Inside a greased window gearbox, torque goes from a rubber damper to the output pinion. This part makes the link.

Heights are from the pinion's shoulder. Above it stands a 13 mm square with 2 mm corners, 2.7 mm high, and the worm wheel's 14 mm hub begins at 2.8 mm. The damper lies inside the wheel from 5.1 to 11.8 mm. It has six slots 2.3 mm wide, 60 degrees apart, open from 13.5 to 22.1 mm radius. Ribs of the wheel fill every other slot, and your part drives through the remaining three. The wheel's cavity has a radius of about 22.7 mm and ends at 11.9 mm. Below the shoulder a fixed wall comes within 0.8 mm. The chamber round it all has a radius of 28 mm.

Stall torque is 9 N m, in either direction, and it comes often. 100,000 a year.

The square is short, so the part has to be a thin plate there and still reach 11 mm up into the damper. A stamping with bent lugs does both: stainless steel 304, 2.5 mm thick, made in a progressive die and needing no coating.

The disk has a radius of 22.6 mm and a square hole with 0.15 mm of play. Three lugs, 120 degrees apart, stand between 14.5 and 22.3 mm radius. At 2.5 mm they are slightly thicker than the slots, so the rubber grips them and there is no rattle when the motor reverses.

At 9 N m each lug takes 9000 / (3 x 18.4) = 163 N. Its middle of contact is 6.8 mm above the disk's mid-plane, which gives about 137 MPa at the root, below the steel's yield.

The bends have an inside radius of one thickness. A notch at each lug's inner edge, with 1.5 mm corner radii, lets it fold there without tearing the disk. The outer edge needs no notch, because the disk's rim ends there. That sets the radius of 22.6 mm: at 24 mm, 1.4 mm of disk would stand beyond the lug and meet it in a sharp corner right where the bend starts, which can tear in the die or crack under the reversing load.

The model, in CadQuery:

```python
"""Drive disk."""

import math

import cadquery as cq

SLIP = 0.15
DRIVE_SQUARE = (13, 13, 2)
DISK_T = 2.5
DISK_R = 22.6  # the rim ends at the lugs' outer edges, so that no sharp corner meets a bend
DISK_LUG, DISK_LUG_TOP, DISK_ROOT = (14.5, 22.3), 11, 1.5 * DISK_T
DISK_RELIEF, DISK_FILLET = 3.1, 1.5


def square_hole(size):
    return (
        cq.Workplane("XY")
        .rect(size[0] + SLIP, size[1] + SLIP)
        .extrude(DISK_T)
        .edges("|Z")
        .fillet(size[2])
    )


def disk_notch():
    """What a lug leaves open in the disk, with the relief beside its bend."""
    relief, out = DISK_LUG[0] - DISK_RELIEF, DISK_LUG[1] + DISK_RELIEF
    return (
        cq.Workplane("XY")
        .polyline([
            (relief, -DISK_ROOT - DISK_T), (DISK_LUG[0], -DISK_ROOT - DISK_T), (DISK_LUG[0], -DISK_ROOT),
            (out, -DISK_ROOT), (out, DISK_LUG_TOP), (relief, DISK_LUG_TOP),
        ])
        .close()
        .extrude(DISK_T)
        .edges("|Z and (<X or <Y)")
        .fillet(DISK_FILLET)
    )


bend_z = DISK_ROOT + DISK_T / 2  # height of the bend's axis
outer, inner = DISK_ROOT + DISK_T / 2, DISK_ROOT - DISK_T / 2  # radii of the bend
mid = math.sqrt(0.5)
lug = (
    cq.Workplane("YZ", origin=(DISK_LUG[0], 0, 0))
    .moveTo(-DISK_ROOT, 0)
    .threePointArc((-DISK_ROOT + outer * mid, bend_z - outer * mid), (DISK_T / 2, bend_z))
    .lineTo(DISK_T / 2, DISK_LUG_TOP)
    .lineTo(-DISK_T / 2, DISK_LUG_TOP)
    .lineTo(-DISK_T / 2, bend_z)
    .threePointArc((-DISK_ROOT + inner * mid, bend_z - inner * mid), (-DISK_ROOT, DISK_T))
    .close()
    .extrude(DISK_LUG[1] - DISK_LUG[0])
)

disk = cq.Workplane("XY").circle(DISK_R).extrude(DISK_T).cut(square_hole(DRIVE_SQUARE))
notch = disk_notch()
for angle in (0, 120, 240):
    disk = disk.cut(notch.rotate((0, 0, 0), (0, 0, 1), angle))
for angle in (0, 120, 240):
    disk = disk.union(lug.rotate((0, 0, 0), (0, 0, 1), angle))

result = disk
```
